- Ten a year. Joins a stepper motor to the square housing round its shaft coupling, on the reach axis of a picking robot.
- All positions are from the shaft's axis.
- Motor side: 56.4 mm square face, centring boss 38.1 mm across and 1.6 mm high, four 5.1 mm through holes on a 47.14 mm square, 8 mm shaft. M4 x 10 screws come from behind the motor's 5 mm flange.
- Housing side: 34 mm square end with a round recess 23 mm across and 2.5 mm deep. Four M3 screws at ±12.5 and ±10 mm run on through the housing into the block beyond.
- The coupling accepts 0.1 mm of offset; the housing's own seat uses up 0.015 mm.
- Motor 1.05 kg, 1.9 N·m. Dry and dusty.

The M3 screws lie under the motor, so their heads must disappear before it goes on. That sets the thickness. In a 6.35 mm plate, counterbores 4.7 mm deep leave 1.65 mm under each head, and the 3 mm heads end 0.1 mm below the motor's boss. The torque puts only 1.9 / (4 x 0.016) = 30 N on each screw.

Centring comes from round fits, not from the screws. A 22.97 mm spigot, 2 mm long, enters the housing's recess. A 38.2 mm seat, 2 mm deep, takes the motor's boss. The greatest offset is 0.015 + 0.05 mm here plus the housing's 0.015, so 0.08 mm against the 0.1 allowed.

The motor's four holes are tapped M4 right through, and its screws use 5 mm of that thread. The outline is a 58 mm square, just over the motor's face. A 16 mm bore passes the shaft. It is milled from both faces in 6061-T6 and anodised.

The part in FreeCAD (millimetres):

```python
"""Motor flange."""

import FreeCAD as App
import Part
from FreeCAD import Vector

CLEARANCE = {3: 3.4, 4: 4.5, 5: 5.5, 6: 6.6, 8: 9}
COUNTERBORE = {3: 6.2, 4: 8, 5: 10, 6: 11, 8: 14.5}
NEMA23_SIDE = 56.4
NEMA23_HOLES = 47.14
NEMA23_PILOT = 38.1
SLIP_FIT = 0.03
PILOT_DEPTH = 2  # of the spigots and recesses that centre a motor


def grid(xs, ys):
    return [(x, y) for x in xs for y in ys]


def both(*sizes):
    return [s * v for v in sizes for s in (-1, 1)]


DRIVE_SCREWS = grid(both(12.5), both(10))  # on both sides of the drive block, from the shaft
FLANGE_T = 6.35
ADAPTER_SEAT = 23
DOWN = Vector(0, 0, -1)


def bore(x, y, d, depth):
    return Part.makeCylinder(d / 2, depth, Vector(x, y, FLANGE_T), DOWN)


def clearance(x, y, size, depth, sunk):
    """A screw's through hole, counterbored if its head is sunk."""
    return [bore(x, y, CLEARANCE[size], depth), bore(x, y, COUNTERBORE[size], sunk)]


def motor_flange_holes():
    holes = []
    for x, y in DRIVE_SCREWS:
        holes += clearance(x, y, 3, FLANGE_T, 4.7)
    for x, y in grid(both(NEMA23_HOLES / 2), both(NEMA23_HOLES / 2)):
        holes.append(bore(x, y, 4, FLANGE_T))
    return holes + [bore(0, 0, 16, FLANGE_T + PILOT_DEPTH), bore(0, 0, NEMA23_PILOT + 0.1, PILOT_DEPTH)]


# NEMA 23 face
side = NEMA23_SIDE + 1.6
flange = Part.makeBox(side, side, FLANGE_T, Vector(-side / 2, -side / 2, 0))
corners = [e for e in flange.Edges if e.BoundBox.ZLength > FLANGE_T / 2]
flange = flange.makeFillet(4, corners)
spigot = Part.makeCylinder((ADAPTER_SEAT - SLIP_FIT) / 2, PILOT_DEPTH, Vector(0, 0, -PILOT_DEPTH))
flange = flange.fuse(spigot).removeSplitter()
for hole in motor_flange_holes():
    flange = flange.cut(hole)

result = flange.removeSplitter()
Part.show(result)
```
